- One of four jaws that hold a bare glass fibre while it is scored and broken.
- It carries a rubber face, 9 x 4 x 1 mm, whose surface must lie 3.5 mm above the mounting face. All four must match within 0.02 mm.
- The mounting face has two M2 threads, 8.5 mm to each side of the centre along the jaw.
- An identical jaw closes against it face to face, screws included.
- Across the jaw, other parts start 2.1 mm from the centre on one side and 2.3 mm on the other.
- Load: up to 14 N, square on the rubber.
- Dry, with glass dust; 8,000 a year.

Jaw height decides whether the fibre lies straight, so this is a ground piece of 303 stainless, milled first. It also stands the heat of the mould in which the rubber is vulcanised on, which avoids a glue line.

The block is 4 mm wide, all that the neighbours allow with a little air, and 12.6 mm long. Its steel is 3.3 mm high. A recess 0.8 mm deep takes the 1 mm rubber, which stands 0.2 mm proud. The steel at each end keeps the rubber from creeping lengthwise, and limits how far two closed jaws can squash it.

At both ends a 1.3 mm ear takes a screw in a 2.2 mm hole. An M2 cap head is 2 mm high, so it ends at 3.3 mm, and the heads of facing jaws stay 0.4 mm apart.

The part in FreeCAD (millimetres):

```python
"""Pad seat."""

import FreeCAD as App
import Part
from FreeCAD import Vector

DECK = 26.5
M2_CLEAR = 2.2
FIBRE_Z = 30
PAD_L = 9
PAD_W = 4
PAD_T = 1
SEAT_H, SEAT_L, SEAT_EAR, SEAT_SCREW_Y, PAD_PROUD = FIBRE_Z - DECK, 12.6, 1.3, 8.5, 0.2

pad = Part.makeBox(PAD_W, PAD_L, PAD_T, Vector(-PAD_W / 2, -PAD_L / 2, SEAT_H - PAD_T))

r = PAD_W / 2
p1 = Vector(r, -SEAT_SCREW_Y, 0)
p2 = Vector(r, SEAT_SCREW_Y, 0)
p3 = Vector(-r, SEAT_SCREW_Y, 0)
p4 = Vector(-r, -SEAT_SCREW_Y, 0)
outline = Part.Wire([
    Part.LineSegment(p1, p2).toShape(),
    Part.Arc(p2, Vector(0, SEAT_SCREW_Y + r, 0), p3).toShape(),
    Part.LineSegment(p3, p4).toShape(),
    Part.Arc(p4, Vector(0, -SEAT_SCREW_Y - r, 0), p1).toShape(),
])
ears = Part.Face(outline).extrude(Vector(0, 0, SEAT_EAR))
block = Part.makeBox(PAD_W, SEAT_L, SEAT_H - PAD_PROUD, Vector(-PAD_W / 2, -SEAT_L / 2, 0))

seat = ears.fuse(block).removeSplitter().cut(pad)
for y in (-SEAT_SCREW_Y, SEAT_SCREW_Y):
    seat = seat.cut(Part.makeCylinder(M2_CLEAR / 2, SEAT_H + 2, Vector(0, y, -1)))

result = seat.removeSplitter()
Part.show(result)
```
